Inside an oil-filled capacitor, a conductor must lead from the winding pack up through a porcelain bushing to the terminal cap. Heights are from the lid's top: below, it is soldered into a collar with a 6.1 mm bore, from -43.8 to -40.8; above, it enters the cap's blind socket, also 6.1 mm, which is full width from 280 to 289 and is soldered through a side hole at 281.5. The cap is lowered on blind. Its socket opens in a cone 12 mm wide, and the conductor's free end may lean 3.2 mm off the axis. It carries 1.63 A, and 690 A for 0.1 s if the capacitor fails; 120 are needed a year.

The two 6.1 mm bores call for a 6 mm rod, which leaves a thin gap for solder. Copper suits both the solder and the current: 690 A over 28 mm² is 24 A/mm², which warms it by less than 1 K in 0.1 s.

The rod is cut from drawn round bar, so only its ends need work in the lathe. Tin, 8 µm thick, keeps it solderable.

It is 332.5 mm long, from -44.5 to 288. The lower end passes right through the collar. The upper end stops 1 mm short of the socket's full depth and lies well past the side hole, where the joint can be seen.

The upper end is chamfered by 1.5 mm, leaving a flat of 3 mm. The cone then catches it up to 6 - 1.5 = 4.5 mm off the axis, against the 3.2 mm it may lean. A square end would be caught only up to 3 mm.

The part in OpenSCAD (millimetres):

```openscad
// Can rod. z = 0 is its lower end, 44.5 below the lid's top; the chamfered end is up.

$fn = 96;

CAN_H = 290;
CAN_T = 1.5;  // the sheet of the can's bottom
CAN_BUSHING_H = 265;
TIP_H = 12;
TERMINAL_SOCKET = 11;
ROD_POINT = 1.5;
ELEMENT_H = 215;
SEPARATOR_LIP = 5;
PAD_T = 3;
FOLD_T = 3;
TAB_RISE = 22;
CAN_ROD_D = 6;
PACK_Z = CAN_T + PAD_T + FOLD_T + SEPARATOR_LIP;
TAB_Z = PACK_Z + ELEMENT_H + TAB_RISE;
ROD_END_Z = TAB_Z - 4;

r = CAN_ROD_D / 2;
length = CAN_H + CAN_BUSHING_H + TIP_H + TERMINAL_SOCKET - ROD_END_Z;

rotate_extrude()
    polygon([[0, 0], [r, 0], [r, length - ROD_POINT], [r - ROD_POINT, length], [0, length]]);
```
